At each side of a module bay's mouth stands an upright that ties the chassis floor to its lid, guides modules in and catches their locking bolts. Three go into each unit, 12,000 a year, for indoor use.

Datum: the upright's axis in plan, on the floor's upper face, with y running back from the rack face. The lid's underside is 84.1 mm up. An M3 countersunk screw, 5 mm of it beyond the sheet, comes through floor and lid on the axis at y 4.

Module cases pass 2.6 mm to either side of the axis and slide in from the front, often slightly askew. A bolt lies at y 8.5 and reaches 2.8 mm out from the case beside it. Bolts sit 36.6 and 79.15 mm up. A hard pull on a locked module puts 150 N on one bolt, toward the front.

The section is constant from end to end, so a sawn aluminium extrusion, 6063-T6, needs only a tapped hole at each end.

The cases leave 5.2 mm. A width of 4.6 keeps 0.3 mm clear on each side and gives the bolt 2.5 mm to catch. The depth of 8 stops 0.5 mm short of the bolt and puts the material where the pull bends it: 150 × 36.6 × 47.5 / 84.1 = 3,100 N·mm, about 70 MPa, against a yield near 170.

Front corners are bevelled 0.7 across and 1.5 deep, so an askew case meets a slope. The rear corners keep only a 0.4 mm radius, since the bolt bears there.

Threads are 7 mm deep in 9 mm holes, for 5 mm of screw. Only 0.8 mm of wall remains beside the thread, which limits the tightening torque.

CAD program (CadQuery, mm):

```python
"""Post. Ties floor and lid together at the mouth of the bays, leads the modules in and holds their bolts.

Drawn about its own axis, so y = 0 here is the brief's y 4; z = 0 is the floor's upper face.
"""

import cadquery as cq

HEIGHT = 86.1
SHEET = 1
BAY_POST = (4.6, 8)
POST_BEVEL, POST_R, POST_TAP, POST_DRILL = (0.7, 1.5), 0.4, 7, 9


def post_corners():
    (x, y), (across, along) = (size / 2 for size in BAY_POST), POST_BEVEL
    return [(x, y), (-x, y), (-x, along - y), (across - x, -y), (x - across, -y), (x, along - y)]


length = HEIGHT - 2 * SHEET
post = cq.Workplane("XY").polyline(post_corners()).close().extrude(length).edges("|Z").fillet(POST_R)
for d, depth in ((3, POST_TAP), (2.5, POST_DRILL)):
    for end in ("<Z", ">Z"):
        post = post.faces(end).workplane(origin=(0, 0, 0)).hole(d, depth)

result = post
```
